Give the firing lever of a portable air tank a comfortable hand-hold. Users wear wet or oily gloves and pull with up to 150 N, centred about 100 mm from the pivot. They must also tell this lever at a glance from the smaller charging lever, which is green.

The lever is a 4 mm steel arm, 18.5 mm wide, with a round end 124 mm from the pivot. Between 18 and 31 mm from the pivot it rises 13 mm at 45 degrees, then runs straight. A 13 mm hexagon nut sits on the pivot, and a socket has to go over it after the hand-hold is on. With the valve open, gloved fingers have 28 mm under the bare arm, so don't use much of that. It must not slide off the end. We make 5,000 levers a year.

Something soft that can't slip off a bent arm is best formed on the arm itself. I mould TPE over the steel, in blue against the other lever's green.

The wall is an even 2 mm all round, which makes the hold 22.5 mm wide and 8 mm thick and takes only 2 of the 28 mm under the arm. It closes over the lever's round end and finishes 126 mm from the pivot.

It starts 25 mm from the pivot, part way up the slope. That leaves a socket free to reach the nut. It also takes in the upper bend, so a pull along the arm has to drag the material round a corner and doesn't rest on adhesion alone. The long edges and the end are rounded by 2 mm, for the palm.

The model, in OpenSCAD:

```openscad
// Discharge grip.

$fn = 96;

lever_w = 18.5;
lever_end = 124;
crank_x = 18;
crank = 13;
crank_angle = 45;
bend_r = 3.5;
grip_from = 25;
grip_wall = 2;
lever_t = 4;
eps = 0.01;

bend_x = crank_x + crank / tan(crank_angle);
high = lever_t / 2 + crank;

wide = lever_w + 2 * grip_wall;
thick = lever_t + 2 * grip_wall;
end_x = lever_end - lever_w / 2;  // centre of the lever's round end

module section(t, width, edge_r) {
    offset(r = edge_r)
        square([t - 2 * edge_r, width - 2 * edge_r], center = true);
}

// A bent strip along the lever's centre line, from x = start to the end shape given as child; radius is the inside one.
module strip(start, radius, t, width, edge_r = 0) {
    mid_r = radius + t / 2;
    centre_x = bend_x + mid_r * tan(crank_angle / 2);

    // bend and sloping run, cut off upright at start
    intersection() {
        translate([centre_x, 0, high - mid_r])
            rotate([90, 0, 0])
                rotate(90) {
                    rotate_extrude(angle = crank_angle)
                        translate([mid_r, 0])
                            section(t, width, edge_r);
                    rotate(crank_angle)
                        translate([0, -eps, 0])
                            rotate([-90, 0, 0])
                                linear_extrude((centre_x - start) / cos(crank_angle) + eps)
                                    translate([mid_r, 0])
                                        section(t, width, edge_r);
                }
        translate([start, -width, -high])
            cube([centre_x - start + t, 2 * width, 3 * high]);
    }

    // level run
    hull() {
        translate([centre_x - eps, 0, high])
            rotate([0, 90, 0])
                linear_extrude(eps)
                    section(t, width, edge_r);
        children();
    }
}

module round_end() {
    translate([end_x, 0, high])
        rotate_extrude()
            intersection() {
                section(wide, thick, grip_wall);
                translate([0, -thick])
                    square([wide, 2 * thick]);
            }
}

module grip() {
    strip(grip_from, bend_r - grip_wall, thick, wide, grip_wall)
        round_end();
}

module lever() {
    corner_r = lever_w / 2 - 0.1;
    strip(crank_x, bend_r, lever_t, lever_w)
        for (side = [-1, 1])
            translate([lever_end - corner_r, side * (lever_w / 2 - corner_r), high])
                cylinder(r = corner_r, h = lever_t, center = true);
}

difference() {
    grip();
    lever();
}
```
